A small delivery aircraft, built 30 times a year to a tight tooling budget, needs a belly skin that closes its body and is bonded to the upper skin on a flat parting plane. With X from the centre line and Y aft of the wing-root datum, the outline runs from Y −290 to 470 at the centre, −164 to 296 at X 120 and −17 to 204 at X 241, where the wings take over; the depth there is 65, 43 and 19 mm, and a tail fairing replaces everything behind Y 390. Inside the leading edge runs a separate strip, on which both skins lap by 8 mm. The skin must let through a 20 mm camera at Y −160, five heat sinks 36 mm long and 13.6 mm wide at X 0, ±27 and ±54 (Y −25), cooling air for the battery and electronics, and a 10 mm square leg on each side at X 225 to 235, Y 40, while inner frames carry the main loads.

At 30 a year with little money for tooling, I vacuum form this skin from 0.8 mm ABS over one plug and rout it afterwards. The wall comes out at about 0.7 mm, which is enough because the frames carry the loads. The leading edge leans by 4° at the nose and, square to the edge, still by about 2° where it sweeps back most, so the skin lifts off the plug.

An edge of 0.7 mm is too thin to glue, so the trailing edge ends in a flat land 5 mm wide for the upper skin. In front, the skin is glued to the strip inside the leading edge.

All openings are routed from below. The camera gets a 22 mm hole. Each heat sink gets a slot of 17 × 42 mm, which leaves 10 mm of skin between neighbours. Four slots of 12 × 36 mm pass the cooling air. The legs enter through notches 14 mm wide that are open at the skin's ends, so the skin can be fitted and the legs still come off later.

CAD program (build123d, mm):

```python
"""Lower shell."""

import math
from functools import cache
from build123d import *

DATUM = 190  # parting plane above the floor
CROWN = 1.5 * math.sqrt(3)  # makes an airfoil's crest its stated height
LEAN = 0.07  # draft at the leading edge
FAR = 900  # beyond everything
BODY_ROWS = [(0, -290, 470, 128, 65), (30, -280, 448, 124, 64), (60, -253, 398, 111, 60), (90, -212, 343, 91, 53), (120, -164, 296, 67, 43), (150, -117, 259, 49, 34),
             (180, -75, 232, 37, 28), (210, -41, 214, 29, 24), (241, -17, 204, 22, 19), (272, -5, 200, 17, 15), (302, 0, 198, 15, 13)]
ROOT_X = 241
SHELL = 0.7
FLANGE = 5
SHELL_END = 390  # the tail takes over
VENTS, VENT_SIZE = [(s * x, y) for s in (-1, 1) for x, y in ((56, -130), (45, 240))], (12, 36)  # air for battery and board, through the belly
CAMERA_Y = -160
CAMERA_D = 20
GEAR_X, GEAR_Y, RAKE, GEAR_T = 271, 20, 8, 10
WHEEL_D = 55
LEG_OUTLINE = [(-5, 92), (5, 92), (5, 108), (-36, 150), (-36, 182), (-37, 183), (-45, 183), (-46, 182), (-46, 145), (-5, 98)]  # the leg, from the axle up; its shank passes through the skin
(SHANK_OUT, SHANK_FOOT), (SHANK_IN, HEEL) = LEG_OUTLINE[3], LEG_OUTLINE[8]
CONTROLLER_XS = (54, -54, 27, -27, 0)
CONTROLLER_Y = -25
FIN_SLOT = (17, 42, 5.5)


def block(x0, x1, y0, y1, z0, z1):
    return Solid.make_box(abs(x1 - x0), abs(y1 - y0), abs(z1 - z0), Plane((min(x0, x1), min(y0, y1), min(z0, z1))))


def steps(a, b, count):
    return [a + (b - a) * k / count for k in range(count + 1)]


def solve(f, a, b):
    """Where f, which is negative at a and positive at b, is zero."""
    for _ in range(36):
        a, b = ((a + b) / 2, b) if f((a + b) / 2) < 0 else (a, (a + b) / 2)
    return (a + b) / 2


def faired(rows, symmetric=False):
    """A cubic spline through rows, as a function of their first column."""
    rows = [(-r[0], *r[1:]) for r in rows[:0:-1]] * symmetric + list(rows)
    s, bend = [r[0] for r in rows], [[0.0] * len(r) for r in rows]
    for _ in range(40):
        for k in range(1, len(rows) - 1):
            p, q = s[k] - s[k - 1], s[k + 1] - s[k]
            bend[k] = [(6 * ((c - b) / q - (b - a) / p) - p * u - q * v) / (2 * (p + q)) for a, b, c, u, v in zip(*rows[k - 1:k + 2], bend[k - 1], bend[k + 1])]

    def row(x):
        k = min(max(sum(v <= x for v in s) - 1, 0), len(s) - 2)
        h = s[k + 1] - s[k]
        t = (x - s[k]) / h
        return [a + (b - a) * t - h * h * t * (1 - t) * ((2 - t) * u + (1 + t) * v) / 6 for a, b, u, v in zip(rows[k], rows[k + 1], bend[k], bend[k + 1])][1:]
    return row


body_row = faired(BODY_ROWS, True)


def across(x, z=0.0, cant=0.0):
    return Plane((x, 0, z), x_dir=(0, 1, 0), z_dir=(math.cos(math.radians(cant)), 0, math.sin(math.radians(cant))))


@cache
def body(x):
    front, rear, up, down = body_row(x)
    return front, rear - FLANGE, up, down, SHELL, across(x)


def airfoil(surface, s, side, t, inset=0.0):
    """The point t (0 at the leading edge, 1 at the trailing edge) of the upper (1) or lower (-1) skin, inset square to it: y and distance from the chord."""
    def point(s, t):
        front, rear, up, down, edge, _ = surface(s)
        high = CROWN * (up if side > 0 else down)
        return complex(front + (rear - front) * t * t + LEAN * high * t * (1 - t) ** 2, high * t * (1 - t * t) + edge * t * t)
    p = point(s, t)
    if inset:
        along, out = point(s, t + 1e-5) - p, point(s + 0.5, t) - point(s - 0.5, t)
        inward = -1j * along / abs(along)
        p += inward * inset * math.hypot(1, (out * inward.conjugate()).real)
    return p.real, p.imag


def half_section(surface, s, side, inset=0.0, least=0.0):
    """One skin of a section, from front to rear, as far as it stays the least distance from the chord."""
    high = lambda t: airfoil(surface, s, side, t, inset)[1] - least
    a, b = (solve(high, 0, 0.57), solve(high, 1.02, 0.57)) if inset > 0 else (0, 1)
    points = [airfoil(surface, s, side, t, inset) for t in steps(a, b, 12)]
    if inset > 0:
        points[0], points[-1] = (points[0][0], least), (points[-1][0], least)
    elif inset < 0:
        points[0] = (points[0][0], 0)
    return Edge.make_spline([Vector(y, side * z) for y, z in points], parameters=list(range(13)))


def closed(*edges):
    """A wire along the edges, each a curve or a point, with straight lines where they don't meet."""
    ends = [(e @ 0, e @ 1) if isinstance(e, Edge) else (Vector(e), Vector(e)) for e in edges]
    out = []
    for e, (_, b), (c, _) in zip(edges, ends, ends[1:] + ends[:1]):
        out += [e] * isinstance(e, Edge) + ([Edge.make_line(b, c)] if (b - c).length > 1e-5 else [])
    return Wire(out)


GEAR = Pos(GEAR_X, GEAR_Y, WHEEL_D / 2 - DATUM) * Rot(-RAKE, 0, 0)


def shell(side):
    """A formed skin with its bonding land."""
    wires = []
    for x in steps(-ROOT_X, ROOT_X, 48):
        rear = body(x)[1] + FLANGE
        wires.append(across(x) * closed(half_section(body, x, side), (rear, side * SHELL), (rear, 0), half_section(body, x, side, SHELL).reversed()))
    return Solid.make_loft(wires).cut(block(-FAR, FAR, SHELL_END, FAR, -FAR, FAR))


def belly_openings():
    """Camera hole, vents, slots for the heat sinks and notches for the legs."""
    foot = (GEAR * Pos(SHANK_IN, 0, HEEL)).position
    with BuildSketch(mode=Mode.PRIVATE) as sketch:
        with Locations((0, CAMERA_Y)):
            Circle(CAMERA_D / 2 + 1)
        with Locations(*VENTS):
            SlotOverall(VENT_SIZE[1], VENT_SIZE[0], rotation=90)
        with Locations(*[(x, CONTROLLER_Y) for x in CONTROLLER_XS]):
            RectangleRounded(*FIN_SLOT)
        with Locations(*[(s * (foot.X + 29), foot.Y) for s in (-1, 1)]):
            SlotOverall(64, GEAR_T + 4)
    return sketch.sketch


with BuildPart() as part:
    add(shell(-1))
    extrude(belly_openings(), amount=200, dir=(0, 0, -1), mode=Mode.SUBTRACT)

result = part.part
```
